- Job: hold a fixed calibration mark beside the turning ring of a large robot's first axis, so that a fitter can line up the two marks at zero.
- Datum: the vertical turning axis, and the top face of the fixed iron foot (height 0).
- Foot: two M8 threads at radius 392 mm, 30 mm apart across the radius.
- Ring: radius 330 mm, lower edge at height 225 mm. Its own mark is an upright V groove that runs 55 mm up from that edge.
- A stop damper turns with the ring and sweeps radius 335 to 435 mm, down to height 268 mm. Nothing may touch it.
- Load: an accidental knock of 100 N at the mark; it must spring back.
- Oil mist, indoors.
- 400 a year.

The mark has to stand beside the ring yet stay under the damper. The tip therefore ends at height 255 mm: 30 mm above the ring's lower edge and 13 mm below the damper. It stands 15 mm off the ring, and a 3 mm deep V in the middle of its top edge points at the ring's groove.

One laser-cut strip of S235, 60 mm wide and 8 mm thick, is bent once into a foot and a leg, then zinc-plated against the oil mist. The leg leans in by 10 mm over its height, which brings the mark closer to the ring than the bend.

A 100 N knock at the tip gives 100 × 255 / 640 mm³ = 40 MPa and about 1 mm of deflection, so the leg springs back. The foot is 55 mm long, which leaves the two screw heads clear of the 12 mm inside bend.

The part in CadQuery (millimetres):

```python
"""Sync bracket. Carries the calibration mark of axis 1 up to the fluted ring.

Origin on the turning axis, 120 mm below the foot's top face; z up.
"""

import math
import cadquery as cq

CLEARANCE = {3: 3.4, 4: 4.5, 5: 5.5, 6: 6.6, 8: 9, 10: 11, 12: 13.5, 16: 17.5, 20: 22, 24: 26}

FOOT_HEIGHT = 120
SYNC_ANGLE = 105
SYNC_PATH = ((345, 375), (355, FOOT_HEIGHT), (410, FOOT_HEIGHT))
SYNC_THICKNESS = 8
SYNC_WIDTH = 60
SYNC_RADIUS = 1.5 * SYNC_THICKNESS
SYNC_BOLTS = ((0, -15), (0, 15))
SYNC_NOTCH = ((-3, 0), (1, -2.4), (1, 2.4))

# The bracket is drawn with its radial direction along x, then turned to SYNC_ANGLE.
tip, corner, end = SYNC_PATH
run, rise = corner[0] - tip[0], tip[1] - corner[1]
lean = math.atan2(run, rise)
mitre = (
    corner[0] + SYNC_THICKNESS * math.cos(lean) / (1 + math.sin(lean)),
    corner[1] + SYNC_THICKNESS,
)
far_tip = (
    tip[0] + SYNC_THICKNESS * math.cos(lean),
    tip[1] + SYNC_THICKNESS * math.sin(lean),
)

# Bent sheet
bracket = (
    cq.Workplane("XZ", origin=(0, SYNC_WIDTH / 2, 0))
    .polyline([tip, corner, end, (end[0], end[1] + SYNC_THICKNESS), mitre, far_tip])
    .close()
    .extrude(SYNC_WIDTH)
    .edges(cq.selectors.NearestToPointSelector((corner[0], 0, corner[1])))
    .fillet(SYNC_RADIUS + SYNC_THICKNESS)
    .edges(cq.selectors.NearestToPointSelector((mitre[0], 0, mitre[1])))
    .fillet(SYNC_RADIUS)
)

# Clearance holes in the foot
holes = (
    cq.Workplane("XY", origin=(392, 0, FOOT_HEIGHT))
    .pushPoints(SYNC_BOLTS)
    .circle(CLEARANCE[8] / 2)
    .extrude(SYNC_THICKNESS)
)

# Calibration notch in the tip, square to the sheet
notch = (
    cq.Workplane(cq.Plane(origin=(tip[0], 0, tip[1]), xDir=(-run, 0, rise), normal=(rise, 0, run)))
    .polyline(SYNC_NOTCH)
    .close()
    .extrude(2 * SYNC_THICKNESS, both=True)
)

result = bracket.cut(holes).cut(notch).rotate((0, 0, 0), (0, 0, 1), SYNC_ANGLE)
```
